- Gives a lip seal a smooth track on a turning mitre gear in a hollow robot wrist, so that grease stays out of the conduit's way.
- Datum: the gear's inner web.
- The gear has a recess of 72 mm, 3 mm deep, above that web. In it stand twelve M3 cap heads on a 63.5 mm circle, 5.5 mm across and 3 mm high.
- The seal is for a 60 mm shaft and sits from 7 to 14 mm above the web.
- The gear's 57 mm bore must stay open for the conduit.
- Speed up to 720°/s; grease on one side, damp air on the other.
- Quantity: 100 a year.

Screw heads stand where a plain tube would have to sit, so the collar bridges them like a hat. Its skirt is 72.05 mm outside, pressed into the 72 mm recess, and 69.4 mm inside. The heads reach 69 mm across, so they just fit. Its 2 mm roof clears them by 0.5 mm.

From the roof rises a 60 mm neck with a 57 mm bore, which leaves a 1.5 mm wall and keeps the gear's full opening. It ends 15.5 mm above the web, so the seal's whole width has track under it.

At 720°/s the track moves at π × 0.06 × 2 = 0.38 m/s, which asks for no hardening. I turn it in stainless 303, which cuts cleanly and resists rust under the lip. Turning leaves a fine spiral, which would pump grease past the lip in one sense of rotation, so the track is then polished without feed to Ra 0.2 to 0.8 µm. Last, I have it passivated.

The neck enters the seal from the grease side, against the lip. Its 0.5 mm chamfer leaves an end 59 mm across, where a lip for a 60 mm shaft wants about 56 mm, and the 57 mm bore leaves no room for that. So I have it fitted under a thin, greased sleeve that slips over the neck, tapers to 56 mm beyond its end and is drawn off on the far side; without it the lip can fold or be cut. The sleeve is a fitter's tool that serves every robot, and is needed again whenever the neck goes back through a seal. The program notes it, with the steel, the polish and the passivation.

The model, in build123d:

```python
"""Seal collar. The gear's inner web lies at z = -45.5, as z = 0 is the wrist's centre; the neck points up."""

import math
from build123d import *

ADD = Mode.ADD
LEAD_IN = 0.5  # chamfer of bores, spigots and shaft ends


def point(side, level, spot=(0, 0)):
    place = list(spot[:2])
    place.insert("XYZ".index(side[-1]), level)
    return Vector(*place)


def sign(side):
    return -1 if side[0] == "-" else 1


def way(side):
    return point(side, sign(side))


def plane(axis, level):
    return Plane(point(axis, level), x_dir=point(axis, 0, (1, 0)), z_dir=way({"Y": "-Y"}.get(axis[-1], axis[-1])))


def arcs_of(corners):
    """Start, middle and end of the arc at each corner (u, v, radius)."""
    spots, arcs = [Vector(*c[:2]) for c in corners], []
    for k, corner in enumerate(corners):
        here, r = spots[k], corner[2] if len(corner) > 2 else 0
        back, ahead = (spots[k - 1] - here).normalized(), (spots[(k + 1) % len(spots)] - here).normalized()
        half = math.radians(back.get_angle(ahead)) / 2
        arcs.append((here + back * (r / math.tan(half)), here + (back + ahead).normalized() * (r / math.sin(half) - r), here + ahead * (r / math.tan(half))) if r else (here,) * 3)
    return arcs


def sketch(axis, level, shape, spot=(0, 0)):
    """A circle (shape: its diameter) or a polygon with rounded corners."""
    if isinstance(shape, (int, float)):
        rim = Wire.make_circle(shape / 2)
    else:
        arcs, edges = arcs_of(shape), []
        for arc, following in zip(arcs, arcs[1:] + arcs[:1]):
            if (arc[0] - arc[2]).length > 1e-6:
                edges.append(Edge.make_three_point_arc(*arc))
            if (arc[2] - following[0]).length > 1e-6:
                edges.append(Edge.make_line(arc[2], following[0]))
        rim = Wire(edges)
    return plane(axis, level) * Pos(*spot) * Face(rim)


def spin(axis, profile, spot=(0, 0), mode=ADD):
    """Revolves a profile of (diameter, level) or (diameter, level, corner radius)."""
    origin, radial = point(axis, 0, spot), point(axis, 0, (-1, 0))
    half = sketch("Z", 0, [(d / 2, *rest) for d, *rest in profile])
    revolve(Plane(origin, x_dir=radial, z_dir=radial.cross(way(axis))) * half, Axis(origin, way(axis)), mode=mode)


def steps(start, *lands, bore=False, edge=LEAD_IN):
    """A turned contour from its lands (diameter, level at which it ends), with a chamfer on every outer edge."""
    out, contour = -1 if bore else 1, []
    for k, (d, end) in enumerate(lands):
        rises = [out * (d - lands[j][0]) / 2 if 0 <= j < len(lands) else 2 * edge for j in (k - 1, k + 1)]
        first, last = (min(edge, rise / 2) for rise in rises)
        contour += [(d - 2 * out * first, start), (d, start + first)] if first > 0 else [(d, start)]
        contour += [(d, end - last), (d - 2 * out * last, end)] if last > 0 else [(d, end)]
        start = end
    return contour


def turned(outside, inside=None):
    """A piece turned about z, from its two contours."""
    spin("Z", outside + (inside or [(0, outside[0][1]), (0, outside[-1][1])])[::-1])


BORE_SEAL, SEAL_BOSS_TOP = (60, 70, 7), -28  # shuts the mitre gears off from the conduit's way
WRIST_BORE = 57
MITRE_WEB = -45.5
MITRE_TOE = -42.5
MITRE_RECESS = 72
# Stainless steel 303; the 60 mm track is polished without feed to Ra 0.2 to 0.8 µm, then the collar is passivated
# The neck enters the seal under a greased fitting sleeve that tapers to 56 mm and is drawn off on the far side
SEAL_COLLAR = (steps(MITRE_WEB, (MITRE_RECESS + 0.05, MITRE_TOE + 2.5), (BORE_SEAL[0], SEAL_BOSS_TOP - 2)),
               steps(MITRE_WEB, (69.4, MITRE_TOE + 0.5), (WRIST_BORE, SEAL_BOSS_TOP - 2), bore=True, edge=0.2))

with BuildPart() as collar:
    turned(*SEAL_COLLAR)

result = collar.part
```
